The rod of a pulling cylinder connects its piston with an eye. Measure everything from the cylinder's rear pivot, along its axis.

The eye's end face, where the rod ends, travels between 562 and 822 mm, and to 849 mm in a crash. The piston is 50 mm long and takes the rod 16 mm deep into its front, in a 50 mm bore with an O-ring. It must never touch the stops at 72 and 422 mm. An M20 screw comes through the piston and reaches 26 mm into the rod. At the other end an M24 stud reaches in 35 mm. The rod slides in a 50.05 mm guide and a polyurethane seal for a 50 mm rod, at up to 275 bar. The pull peaks at 84 kN and never turns to push. A bellows keeps dirt off. 400 a year.

Length comes first. At the short end the piston's rear must stay ahead of 72: 562 − L − 34 > 72, so L is under 456 mm. In a crash its front must stay behind 422: 849 − L + 16 < 422, so L is over 443 mm. I choose 452 mm.

The rod only pulls, so buckling doesn't matter. At the M24 hole about 1,510 mm² remain, and 84 kN makes 56 MPa. 42CrMo4 suits the threads, which work harder: the M20 screw carries about 340 MPa.

Plain bar is sawn, faced and tapped at both ends, ground, and hard-chromed 20 µm for the seal, to a finished 49.97 mm. With no shoulders, only its ends are turned. Both ends have a lead-in 3 mm long at 30°, so that neither the seal nor the piston's O-ring is cut when the rod goes in.

The model, in OpenSCAD:

```openscad
// Piston rod. Here z runs along the rod itself, from its end in the piston at z = 0 to its end at the eye, not from the cylinder's pivot.

$fn = 96;

SLIP = 0.03;
ROD_D = 50;
SEAL_CONE = [3, 30];  // length, angle
STUD_LENGTH = 70;
ROD_LENGTH = 452;
eps = 0.5;


// A tapped hole up from z = 0, for a screw that goes in by length.
module tapped(size, pitch, length) {
    r = (size - pitch) / 2;
    tap_depth = length + 1.5 * pitch;
    depth = tap_depth + 2 * pitch;
    rotate_extrude()
        polygon([
            [0, -eps],
            [size / 2, -eps],
            [size / 2, tap_depth],
            [r, tap_depth],
            [r, depth],
            [0, depth + 0.6 * r]
        ]);
}


// A rod with a lead-in at both ends.
module turned(d, length) {
    lead = SEAL_CONE[0];
    end_r = d / 2 - lead * tan(SEAL_CONE[1]);
    rotate_extrude()
        polygon([
            [0, 0],
            [end_r, 0],
            [d / 2, lead],
            [d / 2, length - lead],
            [end_r, length],
            [0, length]
        ]);
}


difference() {
    turned(ROD_D - SLIP, ROD_LENGTH);
    tapped(20, 2.5, 28);
    translate([0, 0, ROD_LENGTH])
        rotate([180, 0, 0])
            tapped(24, 3, STUD_LENGTH / 2);
}
```
